- Bearing for the sprung arm of a length-measuring wheel. One sits in each end of the arm's hub.
- Datum: end face of the hub.
- Seat in the hub: 30 mm bore, 15.2 mm deep, with a small step behind it.
- Hardened pin through it: 24.94 mm.
- Grease comes from the middle of the hub.
- The arm rocks through 14° as the stem's surface passes; it never turns fully.
- About 0.5 kN on each bush.
- Water, fine bark and frost down to -30 °C.
- 120 a year.

Slow rocking with grease and dirt suits a plain bronze bush better than a rolling bearing, whose balls would work on one spot. The pressure is only 500 / (25 × 15) = 1.3 MPa, so phosphor bronze has plenty in hand. The bush is turned from tube.

The outside is 30.08 mm, which gives 0.08 mm of press in the seat and needs no other lock. Pressing closes the bore, so I turn it to 25.06 mm and count on about 0.06 mm of closing. It ends near 25.00 mm, with 0.06 mm of play on the pin, and needs no reaming after fitting.

The length of 15 mm lets the bush sit flush with the hub, with 0.2 mm of the seat to spare behind it. Half-millimetre chamfers on all edges lead the bush into its seat and the pin into the bush.

The part in CadQuery (millimetres):

```python
"""Wheel bush."""

import cadquery as cq

STOUT = 15
SMALL_PIN = 25
WHEEL_SEAT = 30
BUSH_PRESS = 0.08
BUSH_CLOSE = 0.06  # a bush is bored so much over size (E7), and closes to its size when it is pressed in


def ring(bore, outside, length, c=0.5):
    return (
        cq.Workplane("XY")
        .circle(outside / 2)
        .circle(bore / 2)
        .extrude(length)
        .faces("<Z or >Z")
        .edges()
        .chamfer(c)
    )


result = ring(SMALL_PIN + BUSH_CLOSE, WHEEL_SEAT + BUSH_PRESS, STOUT)
```
